In the foot of a robot's upper arm a harness about 15 mm thick comes up from the shoulder axis through a window and must turn off toward one side of the arm. It flexes at every move, so it needs one wide, steady bend, and it must be tied halfway round. The window lies in a flat face with two M4 tapped holes 14 mm apart. From the midpoint between them, the window starts 6 mm away, ends 49 mm away and is 25 mm wide. At the tie the harness leans 45° away from the holes, and its centre lies 39.7 mm out and 10.9 mm above the face. The tie may pull with 25 N in any direction. Wires must not chafe. The arm is built 1,500 times a year and works at 5 to 40 °C.

A straight tongue would lie flat over the window and force the harness into a sharp turn at its edge. I let the foot run 18 mm out from the screws, over the window, and then bend the tongue up by 45°, the harness's own direction. The bundle lies against its underside, 7.6 mm from its centreline, so the tie holds it without kinking it.

The tongue is 32 mm long from the bend. It is 7 mm wide, with a 12 mm head at the tip that keeps the tie on.

The long overhang decides the thickness. With the tie up against the head, 25 N makes about 950 N mm at the foot. In 2 mm steel, 7 mm wide, that is about 200 MPa, under the 235 at which S235 yields; 1.5 mm would bend. Laser cutting and one bend make the shape, and tumbling rounds the edges that the wires touch.

The model, in build123d:

```python
"""Root cable bracket. Its tongue leans toward the side of the arm that the harness turns to, so that the harness leaves the shoulder axis in one wide bend."""

import math
from build123d import *

CLEAR = {2.5: 2.9, 3: 3.4, 4: 4.5, 5: 5.5, 6: 6.6, 8: 9}


def polar(r, angle, at=(0, 0)):
    return at[0] + r * math.cos(math.radians(angle)), at[1] + r * math.sin(math.radians(angle))


def swung(points, angle=0, at=(0, 0)):
    c, s = polar(1, angle)
    return [(at[0] + u * c - v * s, at[1] + u * s + v * c, *more) for u, v, *more in points]


TIE_T = 2
TIE_PITCH = 14
TIE_SCREWS = [(0, TIE_PITCH / 2), (0, -TIE_PITCH / 2)]


def wrap(circles, inset=0):
    """The face inside circles (x, y, r), taken anticlockwise, and the tangents between them; r < 0 is a hollow, r = 0 a corner."""
    rings = [(x, y, r - inset) for x, y, r in circles]
    ways = [math.degrees(math.atan2(b[1] - a[1], b[0] - a[0]) - math.acos((a[2] - b[2]) / math.dist(a[:2], b[:2])))
            for a, b in zip(rings, rings[1:] + rings[:1])]
    edges = []
    for k, (a, b) in enumerate(zip(rings, rings[1:] + rings[:1])):
        if a[2]:
            sweep = (ways[k] - ways[k - 1]) % math.copysign(360, a[2])
            edges.append(Edge.make_three_point_arc(*(polar(a[2], ways[k - 1] + sweep * t, a) for t in (0, 0.5, 1))))
        edges.append(Edge.make_line(polar(a[2], ways[k], a), polar(b[2], ways[k], b)))
    return Face(Wire(edges))


def outline(corners, inset=0, radius=0):
    """A polygon through corners (x, y) or (x, y, radius), drawn in by inset."""
    if sum(a[0] * b[1] - a[1] * b[0] for a, b in zip(corners, corners[1:] + corners[:1])) < 0:
        corners = corners[::-1]
    normals = [Vector(b[1] - a[1], a[0] - b[0]).normalized() for a, b in zip(corners, corners[1:] + corners[:1])]
    circles = []
    for k, (x, y, *given) in enumerate(corners):
        m, n, r = normals[k - 1], normals[k], given[0] if given else radius
        sign = math.copysign(1, m.cross(n).Z)
        r = sign * max(r - sign * inset, 1) if r else 0
        at = Vector(x, y) - (m + n) * ((inset + r) / (1 + m.dot(n)))
        circles.append((at.X, at.Y, r))
    return wrap(circles)


def oblong(u0, u1, v0, v1, radius=0):
    return outline([(u0, v0), (u1, v0), (u1, v1), (u0, v1)], radius=radius)


def disc(r, at=(0, 0)):
    return Pos(*at[:2]) * Face(Wire.make_circle(r))


def plane(axis, at):
    """Sketch planes whose coordinates are (y, z), (x, z) and (x, y)."""
    return {"X": Plane.YZ.offset(at), "Y": Plane.XZ.offset(-at), "Z": Plane.XY.offset(at)}[axis]


WAY = {sign + name: Vector(*v) * (1 if sign == "+" else -1) for name, v in dict(X=(1, 0, 0), Y=(0, 1, 0), Z=(0, 0, 1)).items() for sign in "+-"}


def slab(axis, a, b, *sketches, mode=Mode.ADD):
    """Extrudes sketches from a to b along an axis."""
    return extrude([plane(axis, a) * f for s in sketches for f in s.faces()], amount=abs(b - a), dir=WAY["+-"[b < a] + axis], mode=mode)


def tie_blank(reach):
    """A foot for two screws, and a tongue along +x with a head that keeps the tie on."""
    half = [(-4.5, 11.5), (4.5, 11.5), (4.5, 3.5), (reach - 3, 3.5), (reach - 3, 6), (reach, 6)]
    return outline(half + [(x, -y) for x, y in reversed(half)], radius=1)


ROOT_FOOT, ROOT_TONGUE, ROOT_LEAN = 18, 32, 45

heel, tongue = (ROOT_FOOT, 0), Pos(ROOT_FOOT, 0, 0) * Rot(0, -ROOT_LEAN, 0) * Pos(0, 0, -1)
crook = (ROOT_FOOT - TIE_T * math.tan(math.radians(ROOT_LEAN / 2)), TIE_T, TIE_T)
with BuildPart() as bracket:
    slab("Y", -12, 12, outline([(-4.5, 0), (*heel, 2 * TIE_T), *swung([(ROOT_TONGUE, 0), (ROOT_TONGUE, TIE_T)], ROOT_LEAN, heel), crook, (-4.5, TIE_T)]))
    slab("Z", -1, 10, oblong(-6, ROOT_FOOT + 5, -13, 13) - tie_blank(60), *[disc(CLEAR[4] / 2, p) for p in TIE_SCREWS], mode=Mode.SUBTRACT)
    extrude((tongue * (oblong(4, 40, -13, 13) - Pos(ROOT_TONGUE - 60, 0) * tie_blank(60))).faces(), amount=4, both=True, mode=Mode.SUBTRACT)

result = bracket.part
```
